The body of a wheeled test rover needs a 420 x 320 mm base panel over a rim frame of 20 mm square tube, to carry a 1.7 kg battery and tie in the suspension's plate; two a year, in dry sand. From its centre, x forward, in mm, it meets: frame screws M3 (±160,±150), (±200,±120); wall screws M3 (±200,±90) and (-190,-150), (-60,-150), (56,-150), (190,-150), repeated half a turn on; suspension plate M5 (±20,±84), (±20,±112), and 8.5 mm screw heads (±20,±61), (±20,±132), (59 and 77, -20, 0 and 20); sockets M16 (±131,±124), M12 (±157,±124), (±178,±124); board standoffs, 64 x 72 about (±153,±68) and 64 x 92 about (72,-88); battery M4 (-72,±83); computer M3 (47 and 97, 39 and 133); compass M3 (166,±19).

This is a flat panel with many holes, and at two a year a laser cuts it without tooling. I use 3 mm 6061-T6, which gives an M3 thread six turns. The frame, computer and compass can then be screwed straight into the panel, without nuts.

The laser cuts the outline and the larger or looser holes: clearance for the wall and suspension screws, and socket holes 0.3 mm over their threads. Threads and standoff holes, where size matters more, are drilled afterwards, and so are the battery's two holes.

The suspension's own screw heads stand below its plate. They drop through 10 mm holes, so the plate lies flat on the panel and can be built up beforehand on a bench. The panel's corners have a 1 mm radius.

The model, in FreeCAD:

```python
"""Floor."""

import FreeCAD as App
import Part
from FreeCAD import Vector

CLEAR = {3: 3.4, 4: 4.5, 5: 5.5}


def corners(dx, dy, x=0, y=0):
    return [(x + a * dx / 2, y + b * dy / 2) for a, b in ((1, 1), (-1, 1), (-1, -1), (1, -1))]


BLOCK_T = 16
BLOCK_FACES = (69, 124)
IDLER_FROM = 53
IDLER_T = 30
BODY_L = 420
BODY_W = 320
FLOOR_T = 3
RAIL = 20
RAIL_X, RAIL_Y = (BODY_L - RAIL) / 2, (BODY_W - RAIL) / 2
CLINCH_HOLE = 4.2
LONG_WALL_SCREWS, SHORT_WALL_SCREWS, END_WALL_SCREWS = (-190, -60), (56, 190), (-90, 90)
SIDE_RAIL_BOLTS, END_RAIL_BOLTS = (-160, 160), (-120, 120)


def round_body(side, end):
    """Points along the right side and the front, and the same half a turn on."""
    half = [(x, -RAIL_Y) for x in side] + [(RAIL_X, y) for y in end]
    return half + [(-x, -y) for x, y in half]


WALL_SCREWS = round_body(LONG_WALL_SCREWS + SHORT_WALL_SCREWS, END_WALL_SCREWS)
RAIL_BOLTS = round_body(SIDE_RAIL_BOLTS, END_RAIL_BOLTS)
BLOCK_SCREW_X, IDLER_SCREW_Z = 20, (6, IDLER_T - 6)
BLOCK_YS = [way * y for way in (-1, 1) for y in (BLOCK_FACES[0] - BLOCK_T / 2, BLOCK_FACES[1] + BLOCK_T / 2)]
PILLOW_SCREWS = [(way * BLOCK_SCREW_X, y) for y in BLOCK_YS for way in (-1, 1)]
IDLER_SCREWS = [(IDLER_FROM + z, way * BLOCK_SCREW_X) for z in IDLER_SCREW_Z for way in (-1, 0, 1)]
CROSS_SCREWS = corners(2 * BLOCK_SCREW_X, 168) + corners(2 * BLOCK_SCREW_X, 224)
HEAD_HOLE = 10  # the blocks' screw heads pass through the floor
DRIVER_SIZE, DRIVER_AT, POWER_SIZE, POWER_AT = (72, 80), (153, 68), (72, 100), (72, -88)
DRIVER_HOLES = corners(DRIVER_SIZE[0] - 8, DRIVER_SIZE[1] - 8)
POWER_HOLES = corners(POWER_SIZE[0] - 8, POWER_SIZE[1] - 8)
STANDOFFS = [(cx + x, cy + y) for cx, cy in corners(2 * DRIVER_AT[0], 2 * DRIVER_AT[1]) for x, y in DRIVER_HOLES]
STANDOFFS += [(POWER_AT[0] + x, POWER_AT[1] + y) for x, y in POWER_HOLES]
SOCKETS = {  # at, thread
    "Wheel socket": ((131, 124), 16),
    "Steering socket": ((157, 124), 12),
    "Sensor socket": ((178, 124), 12),
}
BATTERY = (70, 140, 100)
BATTERY_X = -72
STRAP_SCREW_Y = BATTERY[1] / 2 + 13
COMPUTER = (70, 84, 34)
COMPUTER_AT = (72, 86)
COMPUTER_SCREWS = corners(50, COMPUTER[1] + 10, *COMPUTER_AT)
COMPASS_X = 166
POST_SCREWS = [(0, -19), (0, 19)]


def drill(points, d):
    """Cylinders through the floor, to be cut from it."""
    return [Part.makeCylinder(d / 2, FLOOR_T, Vector(x, y, 0)) for x, y in points]


floor = Part.makeBox(BODY_L, BODY_W, FLOOR_T, Vector(-BODY_L / 2, -BODY_W / 2, 0))
upright = [e for e in floor.Edges if e.BoundBox.ZLength > FLOOR_T / 2]
floor = floor.makeFillet(1, upright)

holes = drill(WALL_SCREWS, CLEAR[3])
holes += drill(CROSS_SCREWS, CLEAR[5])
holes += drill(PILLOW_SCREWS + IDLER_SCREWS, HEAD_HOLE)
for at, thread in SOCKETS.values():
    holes += drill(corners(2 * at[0], 2 * at[1]), thread + 0.3)
holes += drill(RAIL_BOLTS, 3)
holes += drill(STANDOFFS, CLINCH_HOLE)
holes += drill([(BATTERY_X, way * STRAP_SCREW_Y) for way in (-1, 1)], CLEAR[4])
holes += drill(COMPUTER_SCREWS + [(COMPASS_X + x, y) for x, y in POST_SCREWS], 3)

result = floor.cut(holes)
Part.show(result)
```
